- Closes the belt room on each side of a robot's forearm. One cover is wanted for both sides.
- Datum: the wrist axis on the forearm's flat side face; x to the rear, z up.
- The face is a band round circles (x, z, radius): (0, 0, 34), (133, ±18, 24), (160, 0, 14).
- M3 threads at (−25, 0), (36, ±29), (104, ±34), (167, 0).
- Pulleys, with their belt up to 23 mm across, and shaft ends stand 8 mm out of the face: one at the datum, and one at x = 87 on one side or x = 132 on the other. They turn at 3,000 rpm.
- A torch cable may drag over the outside. Spatter.
- 600 a year.

Face and threads are symmetrical about the forearm's centre line, so a cover that is symmetrical too can be turned over for the other side. Its hollow runs the whole length and clears a pulley at either motor position. One part then serves both sides.

I mill it from 6061 plate, 11 thick. The hollow is 8.7 deep, which leaves 0.7 over the pulleys and a skin of 2.3. The cover can't be much thinner without moving the pulleys.

The rim is 5.5 wide. The outer edge has an 8 mm radius, so a torch cable slides over it. Where this radius passes the hollow's corner, the wall is still 1.8 thick.

Six bosses in the hollow take the M3 screws. The heads sink 8 deep, out of the cable's way, and bear on 3 mm of metal. Tumbling breaks the remaining edges before painting.

The part in CadQuery (millimetres):

```python
"""Forearm cover."""

import math
import cadquery as cq

CLEARANCE = {3: 3.4, 4: 4.5, 5: 5.5, 6: 6.6, 8: 9}
COUNTERBORE = {3: 6.5, 4: 8, 5: 9.5, 6: 11}
BARREL_R = 34
FOREARM = [(0, 0, BARREL_R), (133, -18, 24), (160, 0, 14), (133, 18, 24)]
FOREARM_SCREWS = [(-25, 0), (36, -29), (104, -34), (167, 0), (104, 34), (36, 29)]
FOREARM_COVER_T = 11
FOREARM_COVER_DEPTH = 8.7


def polar(r, angle):
    return r * math.cos(math.radians(angle)), r * math.sin(math.radians(angle))


def outline(circles, grow=0):
    """The outline of a band laid anticlockwise round circles (u, v, r)."""
    circles = [(u, v, r + grow) for u, v, r in circles]
    normals = []
    for (ua, va, ra), (ub, vb, rb) in zip(circles, circles[1:] + circles[:1]):
        du, dv = ub - ua, vb - va
        normals.append(math.degrees(math.atan2(dv, du) - math.acos((ra - rb) / math.hypot(du, dv))))
    band = cq.Workplane("XZ")
    for k, (u, v, r) in enumerate(circles):
        come, go = normals[k - 1], normals[k]
        turn = (go - come) % 360
        start, middle, end = [
            (u + du, v + dv) for du, dv in (polar(r, come + turn * t) for t in (0, 0.5, 1))
        ]
        band = band.lineTo(*start) if k else band.moveTo(*start)
        band = band.threePointArc(middle, end)
    return band.close()


def lobed(circles, grow, points, r, blend, depth):
    """A room with a boss of radius r left at each point, blended into the wall."""
    bosses = cq.Workplane("XZ").pushPoints(points).circle(r + blend).extrude(depth)
    return (
        outline(circles, grow - blend)
        .extrude(depth)
        .cut(bosses)
        .faces(">Y")
        .wires()
        .toPending()
        .offset2D(blend)
        .extrude(depth, combine=False)
    )


FOREARM_COVER_EDGE, FOREARM_COVER_SEAT = 8, 3

room = lobed(FOREARM, -5.5, FOREARM_SCREWS, 4.6, 3.2, FOREARM_COVER_DEPTH)

cover = (
    outline(FOREARM)
    .extrude(FOREARM_COVER_T)
    .faces("<Y")
    .edges()
    .fillet(FOREARM_COVER_EDGE)
    .cut(room)
    .faces("<Y")
    .workplane(origin=(0, 0, 0))
    .pushPoints(FOREARM_SCREWS)
    .cboreHole(CLEARANCE[3], COUNTERBORE[3], FOREARM_COVER_T - FOREARM_COVER_SEAT)
)

result = cover
```
